A spring-loaded spout doses sewage from a sealed box into a can below, and this piece guides it through the box's floor wall. From the seat on the outside, going inward: a seal squeezed to 1.6 mm (12 x 18 mm), a 3.5 mm wall with a 12.2 mm hole, an M12 x 1 nut 6 mm thick, then a hose fitting with an M12 x 1 socket 8 mm deep, whose floor holds the tail's O-ring in an 8.4 mm recess that the nozzle's end closes. Outside, the nozzle passes a 19 mm hole in the can box's wall, which lies 1.1 to 4.6 mm from the seat. The spout has a 7.9 mm stem and a 5.9 mm tail; between them its shoulder bears on a spring of 7.6 mm outside diameter, 23 mm long at rest and 12.5 mm lifted. At rest the shoulder is 5.5 mm outside the seat, and the spout's lifting tab has its upper face 24.5 mm outside; the tab must rise 10.5 mm and stop. An M3 dog-point screw keys the spout and keeps it from falling out: its 2 mm dog runs in a keyway that at rest reaches from 7.5 to 22.5 mm outside the seat. A finger pushes with 40 N, 30 mm off the axis. 200 a year.

The off-centre finger tips the spout with 40 x 30 = 1200 N mm, so the two guides must be far apart. An 8 mm bore guides the stem at the mouth. A 2.5 mm web at the inner end, with a 6 mm hole, guides the tail about 33 mm away, so each takes about 36 N. Both are reamed in one chucking, which keeps them in line. Brass C360 cuts cleanly and slides well on stainless steel.

The web also seats the spring, 17.5 mm inside the seat, where the shoulder's rest position gives it its 23 mm. The body ends 14 mm outside the seat and stops the tab after 10.5 mm.

The shank is 20 mm long: seal, wall and nut take 11.1 mm, and the hose fitting the last 8. An M3 hole crosses the 3 mm wall near the mouth for the dog screw. Two flats, 12 mm apart, hold the nozzle while it is tightened.

The part in CadQuery (millimetres):

```python
"""Outlet nozzle. It guides the spout, and holds the spring between its web and the spout's shoulder.
z = 0 is the seat, and +z points out of the box, which is down in use."""

import cadquery as cq

NOZZLE_D = 14
NOZZLE_BODY = 14
NOZZLE_FLATS = 12
NOZZLE_THREAD, NOZZLE_SHANK, NOZZLE_FLANGE_D, NOZZLE_FLANGE = 12, 20, 18, 4
GUIDE_D, GUIDE_DRILL, TAIL_GUIDE_D, WEB_T = 8, 7.8, 6, 2.5  # the spout runs in the nozzle's mouth and in a web at its far end
GUIDE_SCREW_Z = 10.5


def turned(*profile):
    """A solid of revolution about z from (radius, z) corners."""
    return cq.Workplane("XZ").polyline(profile).close().revolve(360, (0, 0), (0, 1))


def spanner_flats(across, z0, z1):
    """The stock that two spanner flats take away."""
    return (
        cq.Workplane("XY", origin=(0, 0, z0))
        .pushPoints([(0, side * (across / 2 + 5)) for side in (-1, 1)])
        .box(30, 10, z1 - z0, centered=(True, True, False))
    )


SHANK_PROFILE = [(NOZZLE_THREAD / 2 - 0.7, -NOZZLE_SHANK), (NOZZLE_THREAD / 2, 0.7 - NOZZLE_SHANK), (NOZZLE_THREAD / 2, 0), (NOZZLE_FLANGE_D / 2, 0)]
BODY_PROFILE = [(NOZZLE_FLANGE_D / 2, NOZZLE_FLANGE), (NOZZLE_D / 2, NOZZLE_FLANGE), (NOZZLE_D / 2, NOZZLE_BODY - 1), (NOZZLE_D / 2 - 1, NOZZLE_BODY)]
NOZZLE_FLAT_Z, GUIDE_LEAD, SPRING_Z = 7, 0.4, WEB_T - NOZZLE_SHANK
GUIDE_SCREW = cq.Workplane("YZ", origin=(-NOZZLE_D / 2, 0, GUIDE_SCREW_Z))

r = GUIDE_D / 2
nozzle = turned((0, -NOZZLE_SHANK), *SHANK_PROFILE, *BODY_PROFILE, (0, NOZZLE_BODY))  # M12 x 1
nozzle = nozzle.faces(">Z").workplane(origin=(0, 0, NOZZLE_BODY)).hole(TAIL_GUIDE_D)
nozzle = nozzle.cut(
    turned((0, NOZZLE_BODY), (r + GUIDE_LEAD, NOZZLE_BODY), (r, NOZZLE_BODY - GUIDE_LEAD), (r, SPRING_Z + 0.5), (GUIDE_DRILL / 2, SPRING_Z + 0.5),
           (GUIDE_DRILL / 2, SPRING_Z), (0, SPRING_Z))
)
nozzle = nozzle.cut(GUIDE_SCREW.circle(1.5).extrude(NOZZLE_D / 2))  # M3
nozzle = nozzle.cut(spanner_flats(NOZZLE_FLATS, NOZZLE_FLAT_Z, NOZZLE_BODY))

result = nozzle
```
